The top of a cryopump's crank housing has a port through which a 9.95 mm rod rises at each stroke, and the port needs a removable closure that gives the rod room and holds dry helium at up to 25 bar. From the housing's top face, the rod's end reaches 14.5 mm up; the port is threaded M16 x 1.5 for 10.5 mm, a bushing of 10.02 mm bore starts 13 mm down, and a recess 21.5 mm across and 1.55 mm deep holds an O-ring of 2 mm cord. A second bushing of the same bore guides the rod further down; its far end lies 129 mm below the top face. The bushing may wear by an estimated 0.16 mm a side, still to be tested, before it is changed at 12,000 hours, and the rod must not rub on the closure; plan for 300 a year.

This is a pressure cap with a blind hole for a moving rod. The hole is 11.5 mm across, 0.775 mm a side larger than the rod. A worn bushing lets the rod stray 0.035 + 0.16 = 0.195 mm where it leaves the bushing. If the lower bushing wears alike, tilt adds 2 x 0.195 x 27.5 / 116 = 0.09 mm at the rod's end, and in a 6H/6g thread the plug can sit up to 0.18 mm off centre. The rod then needs 0.47 mm a side, which leaves 0.3 mm. In a 10.5 mm hole, with 0.275 mm a side, it could rub by 0.19 mm. Clear running up to the service is still to be tested. The hole ends 20 mm above the housing, 5.5 mm beyond the rod's highest point.

It is turned from 6061-T6 bar. The 25 mm body covers the 21.5 mm recess and lands metal to metal, which sets the O-ring's squeeze at 0.45 mm, or 22%.

Gas pushes with 363 mm² x 2.5 = 910 N. The weakest section is the 13.8 mm thread relief around the bore, 46 mm², which sees 20 MPa from it, little for 6061-T6. The thread ends 9 mm down and stays 4 mm off the bushing. An 8 mm high hexagon, 17 mm across flats, takes a spanner at service.

CAD program (build123d, mm):

```python
"""Guide plug."""

from build123d import *

def steps(z, *lands):
    """Outline [(r, z), ...] of a round piece that starts at z; each land is (diameter, z of its end)."""
    outline = []
    for d, end in lands:
        outline += [(d / 2, z), (d / 2, end)]
        z = end
    return outline


ROD_PASS = 11.5  # clears the rod with worn bushings and the plug off centre in its thread
PLUG_H, PLUG_HEX_H, PLUG_AF = 35, 8, 17
PLUG_OUT, PLUG_IN = steps(-9, (16, -2.5), (13.8, 0), (25, PLUG_H)), steps(-9, (ROD_PASS, 20))


def turned(outside, inside=None):
    for outline, mode in ((outside, Mode.ADD), (inside, Mode.SUBTRACT)):
        if outline:
            with BuildSketch(Plane.XZ) as half:
                Polygon((0, outline[0][1]), *outline, (0, outline[-1][1]), align=None)
            revolve(half.sketch, Axis.Z, mode=mode)


def above(z):
    return Plane.XY.offset(z)


def hexagon(z, across_flats, height):
    with BuildSketch(above(z)) as outline:
        RegularPolygon(across_flats / 2, 6, major_radius=False)
    extrude(outline.sketch, height)


with BuildPart() as plug:
    turned(PLUG_OUT, PLUG_IN)
    split(bisect_by=above(PLUG_H - PLUG_HEX_H), keep=Keep.BOTTOM)
    hexagon(PLUG_H - PLUG_HEX_H, PLUG_AF, PLUG_HEX_H)

result = plug.part
```
